Outer half of the gearcase beside a mower's drive wheel; 60,000 a year. Datum: the wheel's axis; z outward from the mower's middle, y up, in mm.
- Carries the wheel's 12 mm shaft in two bearings, 12 x 28 x 8, behind a shaft seal, 12 x 30 x 7.
- The wheel's middle is at z = 177. The wheel's hub starts at z = 180.5, and a collar in the wheel leaves a 38 mm bore round this part.
- Steady wheel load is 28 N; allow 250 N for a drop off an edge.
- Holds the outer ends of three 4 mm gear pins, at y = 28, 56 and 78.4, which end at z = 152.5. The gears reach out to z = 149.5, 147.5 and 148.
- Meets a gasket at z = 141.75. Six 2.9 mm screws go into the inner half at (0, -29.7), (±29.7, 14), (±25.2, 72) and (0, 116.2).
- Wet grass, mud and grease.

The lid must hold bearings, seal and pins in line with each other, so one moulding does it all. Glass-filled nylon is stiff and stands grease.

A spigot runs out to z = 180, inside the wheel, and brings the outer bearing's middle to z = 166.5, only 10.5 mm from the wheel's. It is 35.8 mm across at its root, where 250 N x 23 mm gives about 2 MPa.

A shoulder 3 mm wide parts the bearings, so one is pressed in from each end against it. Their seats are 0.08 mm under size for the press fit. The seal's seat is at the mouth, where 2.6 mm of wall is left round it.

The rest is a cup with 2.5 mm walls and a flange for the gasket, with ears for the six screws. Bosses inside take the pins and stop 0.2 mm short of the gears, to keep them in place. Outer walls taper for the mould.

The model, in CadQuery:

```python
"""Gearcase lid. The outer half, with the spigot for the seal and both bearings; the shaft's clips hold their outer rings against the shoulder between them."""

import math
import cadquery as cq

DRAFT = 1.0
STAGES = [(1, 12, 44), (1, 12, 44), (0.8, 12, 44), (0.6, 12, 40)]  # (module, pinion, wheel), from the wheel to the motor: 164 to 1
GEAR_AXES = [sum(m * (a + b) / 2 for m, a, b in STAGES[:k]) for k in range(5)]
PLANE_A, PLANE_B = (133.5, 140.5), (141.5, 149.5)
CASE_SPLIT = 140.6
CASE_FRONT = 154
CASE_WALL = 2.5
GASKET_GAP = 1.15
CASE_R, CASE_TOP_R, CASE_FLANGE = 26.5, 19, 2
CASE_SCREWS = [(0, -29.7), (29.7, 14), (-29.7, 14), (25.2, 72), (-25.2, 72), (0, 116.2)]
PIN_D, PIN_Z, PIN_L = 4, 128.5, 24
SPIGOT_D, SPIGOT_END = 36, 180
BEARING_D, BEARING_W, BEARING_ZS = 28, 8, (151.5, 162.5)  # 6001, behind the shaft seal
SEAL_D, SEAL_W = 30, 7  # DIN 3760 A 12 x 30 x 7
SMALL = dict(pilot=2.3, clear=3.3, boss=6.4)  # ST2.9


def tan(degrees):
    return math.tan(math.radians(degrees))


def post(x, y, z0, z1, d, draft=0.0):
    """A round along z, d across at z0, that narrows toward z1 by the draft."""
    start, way = cq.Vector(x, y, z0), cq.Vector(0, 0, math.copysign(1, z1 - z0))
    high = abs(z1 - z0)
    if draft:
        return cq.Solid.makeCone(d / 2, d / 2 - high * tan(draft), high, start, way)
    return cq.Solid.makeCylinder(d / 2, high, start, way)


GEAR_ENDS = {1: (PLANE_A[0] + 3, PLANE_B[1]), 2: (PLANE_A[0], PLANE_B[0] + 6), 3: (PLANE_A[0] + 0.5, PLANE_B[1] - 1.5)}  # along the pin, by axis


def case_outline(grow, z):
    """The gearcase seen along the axle: round the output gear, straight past the third gear, narrowing to the motor."""
    low, high, knee, top = CASE_R + grow, CASE_TOP_R + grow, GEAR_AXES[1], GEAR_AXES[4]
    lean = math.asin((low - high) / (top - knee))
    on = lambda r, y, a: (r * math.cos(a), y + r * math.sin(a))
    return (
        cq.Workplane("XY", origin=(0, 0, z))
        .moveTo(-low, 0)
        .threePointArc((0, -low), (low, 0))
        .lineTo(low, knee)
        .threePointArc(on(low, knee, lean / 2), on(low, knee, lean))
        .lineTo(*on(high, top, lean))
        .threePointArc((0, top + high), on(high, top, math.pi - lean))
        .lineTo(*on(low, knee, math.pi - lean))
        .threePointArc(on(low, knee, math.pi - lean / 2), (-low, knee))
        .close()
        .val()
    )


def case_body(grow, split, end):
    return cq.Solid.makeLoft([case_outline(grow, split), case_outline(grow - abs(end - split) * tan(DRAFT), end)], True)


def case_half(split, end):
    """A cup from the split to its end, with flange and screw ears."""
    way = math.copysign(1, end - split)
    half = cq.Workplane(obj=case_body(0, split, end)).union(case_body(CASE_FLANGE, split, split + way * CASE_WALL))
    for x, y in CASE_SCREWS:
        half = half.union(post(x, y, split, split + way * CASE_WALL, 9, DRAFT))
    return half.cut(case_body(-CASE_WALL, split, end - way * CASE_WALL))


split, roof, (first, second) = CASE_SPLIT + GASKET_GAP, CASE_FRONT - CASE_WALL, BEARING_ZS
seat, seal = BEARING_D / 2 - 0.04, SPIGOT_END - SEAL_W

lid = case_half(split, CASE_FRONT)
for k in GEAR_ENDS:
    lid = lid.union(post(0, GEAR_AXES[k], roof, GEAR_ENDS[k][1] + 0.2, 8.4, DRAFT))
lid = lid.union(post(0, 0, CASE_FRONT, SPIGOT_END, SPIGOT_D - 0.2, 0.6))

bore = (
    cq.Workplane("XZ")
    .polyline([
        (0, first), (seat + 0.4, first), (seat, first + 0.6), (seat, first + BEARING_W), (seat - 1.3, first + BEARING_W), (seat - 1.2, second), (seat, second), (seat, second + BEARING_W - 0.6),
        (seat + 0.5, seal), (SEAL_D / 2 - 0.09, seal), (SEAL_D / 2 + 0.02, SPIGOT_END - 0.6), (SEAL_D / 2 + 0.4, SPIGOT_END), (0, SPIGOT_END),
    ])
    .close()
    .revolve(360, (0, 0, 0), (0, 1, 0))
)
lid = lid.cut(bore)

for k in GEAR_ENDS:
    lid = lid.cut(post(0, GEAR_AXES[k], split, PIN_Z + PIN_L + 0.2, PIN_D + 0.05))
for x, y in CASE_SCREWS:
    lid = lid.cut(post(x, y, split, split + CASE_WALL, SMALL["clear"]))

result = lid
```
